In an electronic pipette, a motor with a rotating nut drives this screw up and down, and the screw moves all the pistons. Heights count from the nut's lower face, with the mechanism at home.

- Nut: thread M3 x 0.5, 16 long, from 0 to 16.
- Slider below: its top is at -17.3, with a round hole of 3.05, 5 deep. A cross hole of 1.5 passes through it at -19.9. The slider keeps the screw from turning.
- Travel: 17 up and 3 down from home. The nut must stay fully engaged at the lower end and may lose at most half a thread at the upper.
- Load: 18 N along the axis. With the current off, 12 N of spring force must not turn the nut.
- Clear height above: up to 48.
- 5 to 50 °C; 3,000 a year.

The nut's 16 mm and the 20 mm of travel call for 36 mm of thread. I make 39.5 mm, so the screw still stands 3.7 mm above the nut at its lowest point. The whole screw is 45 mm long.

It starts as stainless wire of 2.675 mm, the thread's pitch diameter. Rolling raises the thread to 3 mm and leaves smooth flanks, which suit a screw that positions. The lower 5 mm is upset to a plain 3 mm, to fill the slider's hole. A neck 0.5 mm long, turned down to 2.3 mm, separates it from the thread.

At full draw that plain end stops 0.3 mm below the nut, and only 0.2 mm of neck enters it. An M3 nut is only 2.46 to 2.60 mm wide inside its thread, so a neck left at the wire's 2.675 mm would bind there, up to 0.2 mm short of full draw. At 2.3 mm it has at least 0.16 mm to spare on the diameter, and 18 N puts only about 4 N/mm² on it.

A 1.5 mm cross hole, 2.4 mm from the end, takes a spring pin through slider and screw. The thread rises 0.5 mm in a circumference of 8.4 mm, or 3.4°, so it holds itself with any friction above 0.06.

The model, in CadQuery:

```python
"""Lead screw. Here z counts from its lower end, which is at -22.3 in the brief's heights."""

import cadquery as cq

PIN_D = 1.5
LEAD = 0.5
LEAD_D, LEAD_L, LEAD_SEAT, LEAD_PIN = 3, 45, 5, 2.4
LEAD_NECK_D = 2.3  # enters the nut, which is at least 2.46 wide inside its thread


def turned(*points):
    """A profile of (diameter, height) revolved about z."""
    return (
        cq.Workplane("XZ")
        .polyline([(d / 2, z) for d, z in points])
        .close()
        .revolve(360, (0, 0, 0), (0, 1, 0))
    )


pin_hole = (
    cq.Workplane("XZ", origin=(0, 0, LEAD_PIN))
    .circle(PIN_D / 2)
    .extrude(LEAD_D, both=True)
)

result = turned(
    (0, 0), (LEAD_D - 0.6, 0), (LEAD_D, 0.3), (LEAD_D, LEAD_SEAT),
    (LEAD_NECK_D, LEAD_SEAT), (LEAD_NECK_D, LEAD_SEAT + LEAD),
    (LEAD_D, LEAD_SEAT + LEAD), (LEAD_D, LEAD_L), (0, LEAD_L),
).cut(pin_hole)
```
